Floor of a spraying drone's hub. Origin at the hub's centre, sizes in mm.

- Eight arm forks, at 22.5° and every 45° on: M3 screws at radii 111 and 167, 23 each side; 5 mm locating pegs at radius 125, 23.2 each side.
- Arm collars, 37 wide, swing down through it from radius 138 outwards.
- Panels at 45, 90, 135, 225, 270 and 315°: tabs 10 × 3, inner face at radius 163, 22 each side.
- M3 at (±40, ±40), (±165, ±22), (134, ±18).
- Legs: M5 at (±82.1, ±109.6), (±91.5, ±91.9).
- Battery socket 12 × 24 at (134, 0), put in from above, with a 0.7 latching barb at one end.
- Spray socket, 13 mm, at (−17, −144), its flat 5.3 towards +x.
- Each arm brings 38 N m, shared with a like plate 44 above.
- Outdoors, wet; 120 a year.

The forks are held by both plates, so 38 N m arrives as push and pull: 38 / 0.046 = 830 N in the plate's own plane. Thin, strong sheet suits that, and I take 1.9 mm of 7075-T6. Every opening is wider than the sheet is thick, so the laser cuts the whole piece. Bare 7075 pits in the wet, so the plate is anodised after cutting.

The outline starts as an octagon, 370 mm over its corners, with a corner at each arm. There an opening 38.2 mm wide starts at radius 135 and runs out through the rim, which leaves the swinging collar 0.6 mm each side and 3 mm behind.

Peg holes are 5.2 mm and M3 holes 3.4 mm. The pegs therefore have less play than the screws, and they place the arm. Panel slots are 10.8 × 3.3 mm. The battery socket's opening is 26 mm long, which lets the barb pass. The spray socket's hole keeps a flat, so the socket can't turn when its nut is tightened.

CAD program (CadQuery, mm):

```python
"""Bottom plate. Its underside is at z = 0, which lies 23.9 below the hub's centre."""

import cadquery as cq

ARMS = 8
ARM_ANGLES = [22.5 + 360 / ARMS * k for k in range(ARMS)]
PIVOT_R = 163
CLEAR = {3: 3.4, 4: 4.5, 5: 5.5}
HUB_R = 185
PLATE_T = 1.9
PANEL_T = 3
PANEL_R = 163
PANEL_ANGLES = [45, 90, 135, 225, 315]
FRONT = 270
TAB_AT = 22
TAB_W = 10
SPRAY_SOCKET_AT, SPRAY_SOCKET_D, SPRAY_SOCKET_FLAT = (-17, -144), 13, 11.8  # takes an SP13 panel socket
KNUCKLE_W = 37
FORK_BOTTOM_SCREWS = [(x, y) for x in (-52, 4) for y in (-23, 23)]
FORK_PEGS = [(-38, -23.2), (-38, 23.2)]
PEG_D = 5
LUG_Z = -25
BRACKET_BOLTS = [(165, -22), (165, 22)]
BOARD_SCREWS = [(x, y) for x in (-40, 40) for y in (-40, 40)]
MAIN_SOCKET_X = 134
MAIN_SOCKET = (12, 24)
MAIN_SCREW_Y = 18
LEG_TOP = (108, 112)
LEG_HEADING = 28
BLOCK_SCREWS = [(-24, -10), (-24, 10)]
LEG_PLACES = [
    cq.Location((sx * LEG_TOP[0], sy * LEG_TOP[1], 0), (0, 0, 1), sy * (90 - sx * (90 - LEG_HEADING)))
    for sx, sy in ((1, 1), (-1, 1), (-1, -1), (1, -1))
]


def spot(place, x=0, y=0):
    """A point of a placed piece, in the coordinates that it is placed in."""
    return (place * cq.Location((x, y, 0))).toTuple()[0][:2]


def polar(r, angle, across=0):
    return spot(cq.Location((0, 0, 0), (0, 0, 1), angle), r, across)


def panel_slots():
    """The two slots of one panel, at angle 0."""
    return (
        cq.Workplane()
        .pushPoints([(PANEL_R + PANEL_T / 2, y) for y in (-TAB_AT, TAB_AT)])
        .rect(PANEL_T + 0.3, TAB_W + 0.8)
        .extrude(PLATE_T)
        .edges("|Z")
        .fillet(0.4)
    )


def fork_holes(screws):
    return [polar(PIVOT_R + x, a, y) for a in ARM_ANGLES for x, y in screws]


BOTTOM_M3 = (
    fork_holes(FORK_BOTTOM_SCREWS)
    + BOARD_SCREWS
    + [(s * x, y) for s in (-1, 1) for x, y in BRACKET_BOLTS]
    + [(MAIN_SOCKET_X, s * MAIN_SCREW_Y) for s in (-1, 1)]
)
BOTTOM_M5 = [spot(p, u, v) for p in LEG_PLACES for u, v in BLOCK_SCREWS]


def flatted(d, flat):
    """A circle with one flat, which keeps a socket from turning."""
    beyond_flat = cq.Workplane().center(flat, 0).rect(d, d).extrude(PLATE_T)
    return cq.Workplane().circle(d / 2).extrude(PLATE_T).cut(beyond_flat)


slots, socket_hole = panel_slots(), flatted(SPRAY_SOCKET_D + 0.2, SPRAY_SOCKET_FLAT + 0.2)

# the collars swing down through these
collar_slots = (
    cq.Workplane()
    .polarArray(PIVOT_R + LUG_Z - 3 + 30, ARM_ANGLES[0], 360, ARMS)
    .rect(60, KNUCKLE_W + 1.2)
    .extrude(PLATE_T)
    .edges("|Z")
    .fillet(3)
)
main_socket_hole = (
    cq.Workplane()
    .center(MAIN_SOCKET_X, 0)
    .rect(MAIN_SOCKET[0] + 0.4, MAIN_SOCKET[1] + 2)
    .extrude(PLATE_T)
    .edges("|Z")
    .fillet(3.2)
)

plate = (
    cq.Workplane()
    .polygon(ARMS, 2 * HUB_R)
    .extrude(PLATE_T)
    .rotate((0, 0, 0), (0, 0, 1), ARM_ANGLES[0])
    .cut(collar_slots)
)
for angle in PANEL_ANGLES + [FRONT]:
    plate = plate.cut(slots.rotate((0, 0, 0), (0, 0, 1), angle))
plate = plate.cut(main_socket_hole).cut(socket_hole.translate((*SPRAY_SOCKET_AT, 0)))
for holes, d in ((BOTTOM_M3, CLEAR[3]), (BOTTOM_M5, CLEAR[5]), (fork_holes(FORK_PEGS), PEG_D + 0.2)):
    plate = plate.cut(cq.Workplane().pushPoints(holes).circle(d / 2).extrude(PLATE_T))

result = plate
```
